The middle of a bicycle's steel chainring looks bare from outside, so it gets a decorative cover. It must go on by hand, without screws, and stay on without rattling.

Datum: the ring's outer face and axis. The ring is 2.2 mm thick, with five spokes 21 mm wide, the first at 36° from the crank. The four windows away from the crank have a round inner end of 12 mm radius, 26.3 mm from the axis. The window under the crank has a lobe instead, reaching 48.5 mm.

The crank's boss passes through the middle, 33.8 mm in diameter at the ring. A 5 mm fillet blends it into the crank's underside, 7.8 mm above the ring. The cover goes onto the ring first, and the crank is staked to the ring after it. Behind the ring 10 mm is free. The cover should leave the windows open and stay within 60 mm of the axis.

It sees sun, rain, frost and the odd shoe, but no drive load. Quantity: 200,000 a year.

Sun and frost point to ASA, and the quantity to injection moulding. The cover is a star-shaped dome, 50 mm in radius and 6.8 mm high, with an even 1.8 mm wall and 1° draft. Its arms lie over the spokes. A 35.5 mm bore clears the boss, and a 26 mm gap opens toward the crank.

Four hooks, 5 mm wide and curved like the windows' ends, snap behind the ring. Each barb overlaps the edge by 0.4 mm. Its catch slopes at 30° and is set 0.1 mm tight, so it pulls the cover down and stops rattle. Slits 4 mm deep beside each hook let it spring.

There is no hook at the crank's window. Two chamfered lugs there stand beside the neighbouring spokes and help to stop the cover turning.

An opening under each barb lets the mould form it without a slide. The steep shut-offs there will wear the mould.

The part in CadQuery (millimetres):

```python
"""Spider cover. Z = 0 is the ring's outer face and +Z points behind the ring, so the dome lies at -Z. The crank lies along +X."""

from math import cos, hypot, radians, sin, tan
import cadquery as cq

RING_T = 2.2
SPOKES = 5
SPOKE_W = 21
WINDOW_R = 72
WINDOW_NOSE = 12
SPOKE_ANGLE = 180 / SPOKES
WINDOW_APEX = SPOKE_W / 2 / sin(radians(SPOKE_ANGLE))
WINDOW_IN = WINDOW_APEX + WINDOW_NOSE * (1 / sin(radians(SPOKE_ANGLE)) - 1)
COVER_R, COVER_H, COVER_EDGE, COVER_WALL, COVER_DRAFT = 50, 7.5, 3, 1.8, 1
COVER_BORE, COVER_GAP, NOTCH_ANGLE = 35.5, 26, 42
HOOK_W, HOOK_T, HOOK_PLAY, BARB, BARB_H = 5, 1.4, 0.3, 0.4, 2
CATCH_ANGLE, CATCH_TIGHT = 30, 0.1  # the barb's slope presses on the window's edge, and draws the cover onto the ring
SLIT_W, SLIT_DEPTH, COVER_FILLET, ROOM_FILLET = 1.2, 4, 2, 0.6
HOOK_X, HOOK_Z = WINDOW_IN + HOOK_PLAY, RING_T - CATCH_TIGHT + BARB * tan(radians(CATCH_ANGLE))
HOOK_CENTRE = HOOK_X + HOOK_T + WINDOW_NOSE
LUG_AT, LUG_W, LUG_CHAMFER = 45.5, 3.5, 0.3  # the lugs start clear of the window's round corners


def rounded_wedge(tip, angle, radius=0):
    """A wedge that opens along x from its tip, by that angle to each side."""
    apex = tip - radius * (1 / sin(radians(angle)) - 1)
    x, y = apex + 2 * WINDOW_R * cos(radians(angle)), 2 * WINDOW_R * sin(radians(angle))
    wedge = cq.Wire.makePolygon([(apex, 0, 0), (x, -y, 0), (x, y, 0)], close=True)
    if radius:
        wedge = wedge.fillet2D(radius, [min(wedge.Vertices(), key=lambda v: v.X)])
    return wedge


def cover_star(inset, corner):
    """The cover's outline, moved in by the inset, with its corners rounded."""
    notch = rounded_wedge(HOOK_X + HOOK_T - inset, NOTCH_ANGLE, WINDOW_NOSE + inset)
    star = cq.Sketch().circle(COVER_R - inset)
    for k in range(1, SPOKES):
        star = star.face(notch, angle=2 * SPOKE_ANGLE * k, mode="s")
    return (
        star.face(rounded_wedge(WINDOW_APEX + (HOOK_PLAY + HOOK_T - inset) / sin(radians(SPOKE_ANGLE)), SPOKE_ANGLE), mode="s")
        .circle(COVER_BORE / 2 + inset, mode="s")
        .push([(COVER_R / 2, 0)])
        .rect(COVER_R, COVER_GAP + 2 * inset, mode="s")
        .reset()
        .vertices()
        .filter(lambda v: hypot(v.X, v.Y) > COVER_R - inset - 1 or (v.X > 0 and abs(v.Y) < COVER_GAP / 2 + inset + 1))
        .fillet(corner)
        .reset()
    )


def cover_shell(inset):
    """The cover's star-shaped dome, or with an inset the room in it."""
    edge = ROOM_FILLET if inset else COVER_FILLET
    depth = COVER_H + 1
    drawn_in = depth * tan(radians(COVER_DRAFT))  # the sides' draft over that depth
    top = cover_star(inset, edge + 0.5)
    bottom = cover_star(inset + drawn_in, edge + 0.5 - drawn_in)
    crown = (COVER_R ** 2 + (COVER_H - COVER_EDGE) ** 2) / (2 * (COVER_H - COVER_EDGE))
    dome = cq.Workplane("XZ", origin=(0, 0, crown - COVER_H)).sphere(crown - inset)
    return (
        cq.Workplane("XY")
        .placeSketch(bottom.moved(cq.Location(cq.Vector(0, 0, -depth))), top)
        .loft(ruled=True)
        .intersect(dome)
        .faces("%SPHERE")
        .edges()
        .fillet(edge)
    )


def hook_window():
    """The opening under a barb, through which the mould forms it."""
    sections = []
    for z, grown in ((HOOK_Z, 0), (-COVER_H - 1, 0.5)):
        section = (
            cq.Sketch()
            .push([(HOOK_X, 0)])
            .rect(4 + 2 * grown, HOOK_W + 0.4 + 2 * grown)
            .reset()
            .push([(HOOK_CENTRE, 0)])
            .circle(HOOK_CENTRE - HOOK_X - grown / 4, mode="s")
            .reset()
        )
        sections.append(section.moved(cq.Location(cq.Vector(0, 0, z))))
    return cq.Workplane("XY").placeSketch(*sections).loft()


tip, root = WINDOW_IN - BARB, HOOK_Z - (BARB + HOOK_PLAY) * tan(radians(CATCH_ANGLE))
hook = (  # curved like the window's nose
    cq.Workplane("XZ")
    .polyline([(HOOK_X, 0), (HOOK_X + HOOK_T, 0), (HOOK_X + HOOK_T - 0.1, HOOK_Z + BARB_H), (HOOK_X + 0.2, HOOK_Z + BARB_H),
               (tip, HOOK_Z + 0.4), (tip, HOOK_Z), (HOOK_X, root)])
    .close()
    .revolve(14, (HOOK_CENTRE, 0, 0), (HOOK_CENTRE, 1, 0))
    .mirror("XZ", union=True)
)
lug = (
    cq.Workplane("XY")
    .box(LUG_W, HOOK_T, RING_T, centered=(True, True, False))
    .faces(">Z")
    .edges()
    .chamfer(LUG_CHAMFER)
)
slits = (  # they let the hook spring, and give its sides their draft
    cq.Workplane("XY", origin=(HOOK_X, 0, -SLIT_DEPTH))
    .rarray(1, HOOK_W + SLIT_W, 1, 2)
    .rect(4 * HOOK_T, SLIT_W)
    .extrude(SLIT_DEPTH + HOOK_Z + BARB_H + 1, taper=-COVER_DRAFT)
)
window = hook_window()
cover = cover_shell(0).cut(cover_shell(COVER_WALL))
for k in range(1, SPOKES):
    turn = ((0, 0, 0), (0, 0, 1), 2 * SPOKE_ANGLE * k)
    cover = cover.cut(window.rotate(*turn)).union(hook.rotate(*turn)).cut(slits.rotate(*turn))
for hand in (1, -1):  # lugs beside the two spokes that flank the crank
    cover = cover.union(
        lug.translate((LUG_AT, -hand * (SPOKE_W / 2 + HOOK_PLAY + HOOK_T / 2), 0))
        .rotate((0, 0, 0), (0, 0, 1), hand * SPOKE_ANGLE)
    )

result = cover
```
